A hurricane lantern needs the outer shell of its base, 100,000 a year, holding 330 ml of kerosene under a separate roof (105.2 mm across, its flange stopped about 36 mm up), with an air chamber above, and standing on a 15° slope with the centre of gravity up to 200 mm high. With heights from the ground and angles anticlockwise from the right, a burner skirt 44.8 mm across stands at 59 mm; its two 15 mm lugs enter 32° clockwise of their locked places at 55° and 235°, hook beneath, and click by a tooth 17° past each lug's middle. Two air tubes, pulling 10 N each, enter at 0° and 180°, 40.6 mm out, 18.6 mm radially by 15.7 in plan; a filler neck with a 19 mm spout leans out 12° at 270°, seating 13.8 mm down its axis from a point 41 mm out and 60.5 mm up, and a separate bottom closes the foot.

One drawn shell of 0.35 mm galvanised steel can hold the fuel, form the air chamber and carry the burner. The wall is 120 mm across, so about 29 mm of fuel is enough. Above it the shell steps in to 106 mm: the shoulder stops the roof's flange and leaves a lap for solder.

The foot flares and ends in a hook for a double seam with the bottom, which seals without solder. The seam bears at more than 66 mm radius; a 15° slope needs only 200 × tan 15° = 54 mm.

The top is flat where the burner stands. Its 41 mm opening has two notches for the lugs, and two 1.6 mm holes take their teeth. The filler would meet the sloping dome askew, so a well is sunk there with its floor square to the neck. The spout's hole is then round, with 0.05 mm of solder gap all round. The well's sides open by 18° for the punch.

CAD program (CadQuery, mm):

```python
"""Tank."""

import cadquery as cq
from math import acos, atan2, copysign, cos, degrees, radians, remainder, sin, tan, tau


def polar(radius, angle):
    return radius * cos(radians(angle)), radius * sin(radians(angle))


def rise(run, angle):
    return run * tan(radians(angle))


def shifted(rows, by):
    """The profile that runs parallel to the rows, so far to their right."""
    ways = [atan2(b[1] - a[1], b[0] - a[0]) for a, b in zip(rows, rows[1:])]
    out = []
    for (x, y, r), before, after in zip(rows, ways[:1] + ways, ways + ways[-1:]):
        half = remainder(after - before, tau) / 2
        dx, dy = polar(by / cos(half), degrees(before + half) - 90)
        out.append((x + dx, y + dy, r and r + by * copysign(1, half)))
    return out


T, PLAY = 0.35, 0.05  # sheet, and the gap of a soldered lap
THROUGH = 70  # a cut that passes right through
FOOT_R, TANK_R, STEP_R, OPENING_R, DOME_Z, SEAM_H = 67.5, 60, 53, 20.5, 59, 4.4
SEAM_R = FOOT_R - 3 * T
SEAM_VOID = 0.25
FOLD = 0.15
DOME = [(OPENING_R, DOME_Z, 0), (26.8, DOME_Z, 1.2), (27.8, 58.2, 1), (41.5, 54, 58), (STEP_R, 43.6, 2)]
SHOULDER = [(STEP_R, 40, 0), (STEP_R, 37.5, 1), (TANK_R, 33, 11)]
FOOT = [(TANK_R, 14.2, 1.5), (64.6, 9.6, 10), (SEAM_R, 4.8, 2),
        (SEAM_R, 2 * T, FOLD), (SEAM_R + T, 2 * T, FOLD), (SEAM_R + T, SEAM_H - T - SEAM_VOID, 0)]
SOCKET_R = 14
FILLER = cq.Location((0, -41, 60.5), (1, 0, 0), 12)
WELL_R, WELL_DEPTH, WELL_DRAFT, WELL_EDGE = 13.5, 13.8, 18, 1.1  # sunk in the dome, with a floor square to the neck
WELL = [(0, -WELL_DEPTH, 0), (WELL_R, -WELL_DEPTH, 1), (WELL_R + rise(WELL_DEPTH, WELL_DRAFT), 0, 0)]
CAP_H = 3.6
NECK_L = 26
SPOUT_R = 9.5
BURNER_TURN = -35
BURNER_R = 22.4
BURNER_SWING = 32
LUG_W = 15
LUG_ROOT = 4.2
LUG_NOTCH_R = 22.9
LUG_NOTCH = (degrees(acos(LUG_W / 2 / (BURNER_R - T))) - BURNER_SWING, degrees(acos(LUG_ROOT / BURNER_R)))
DETENT_D = 1.6
DETENT_ANGLE = 107
DETENTS = [polar(BURNER_R - T / 2, BURNER_TURN + DETENT_ANGLE + side) for side in (0, 180)]
PORT_R = 7.85
PORT_REACH = 18
DOME_END = ((40.6, 0, 42), 9.3)


def bent(sketch, rows):
    """Straights and arcs through the rows, drawn on from the first of them."""
    for before, (x, y, r), after in zip(rows, rows[1:], rows[2:]):
        back = atan2(before[1] - y, before[0] - x)
        ahead = atan2(after[1] - y, after[0] - x)
        half = remainder(ahead - back, tau) / 2
        reach = r / tan(abs(half))
        start, middle, end = (
            (x + dx, y + dy)
            for dx, dy in (
                polar(reach, degrees(back)),
                polar(r / sin(abs(half)) - r, degrees(back + half)),
                polar(reach, degrees(ahead)),
            )
        )
        sketch = sketch.lineTo(*start).threePointArc(middle, end)
    return sketch.lineTo(*rows[-1][:2])


def between(rows, others):
    """The outline between two profiles."""
    sketch = bent(cq.Workplane("XZ").moveTo(*rows[0][:2]), rows)
    return bent(sketch.lineTo(*others[-1][:2]), others[::-1]).close()


def shell(rows):
    return between(rows, shifted(rows, T)).revolve(360, (0, 0, 0), (0, 1, 0))


def lathed(rows, back):
    """The round solid between a profile and the height back."""
    outline = between(rows, [(rows[0][0], back, 0), (rows[-1][0], back, 0)])
    return outline.revolve(360, (0, 0, 0), (0, 1, 0))


def port(origin, half_length):
    """The opening of a wall for a side tube."""
    return cq.Workplane("XY", origin=origin).ellipse(half_length, PORT_R).extrude(PORT_REACH)


def with_well(solid, inset):
    """A solid shape of the dome, so far under its skin, with the filler's well sunk in it."""
    well = lathed(shifted(WELL, inset), CAP_H).val().moved(FILLER)
    # the rim of the well is the only edge that is neither straight nor round
    return solid.cut(cq.Workplane(obj=well)).edges("not(%LINE or %CIRCLE)").fillet(WELL_EDGE - inset)


def lug_notches():
    corners = [(0, 0), *(polar(STEP_R, BURNER_TURN + angle) for angle in LUG_NOTCH)]
    ring = cq.Workplane("XY").circle(LUG_NOTCH_R).circle(SOCKET_R).extrude(THROUGH)
    return twice(cq.Workplane("XY").polyline(corners).close().extrude(THROUGH).intersect(ring))


def twice(piece):
    """A piece and its copy on the other side of the lantern."""
    return piece.union(piece.rotate((0, 0, 0), (0, 0, 1), 180))


outer, inner = (
    with_well(lathed(shifted([*DOME, (STEP_R, SEAM_H, 0)], inset), 0), inset) for inset in (0, T)
)
below = cq.Workplane("XY").circle(FOOT_R).extrude(SHOULDER[0][1])
spout = cq.Workplane("XY").circle(SPOUT_R + PLAY).extrude(-NECK_L).val().moved(FILLER)
detents = cq.Workplane("XY").pushPoints(DETENTS).circle(DETENT_D / 2).extrude(THROUGH)

tank = (
    outer.cut(inner)
    .cut(below)
    .union(shell([*SHOULDER, *FOOT]))
    .cut(twice(port(*DOME_END)))
    .cut(cq.Workplane(obj=spout))
    .cut(lug_notches())
    .cut(detents)
)

result = tank
```
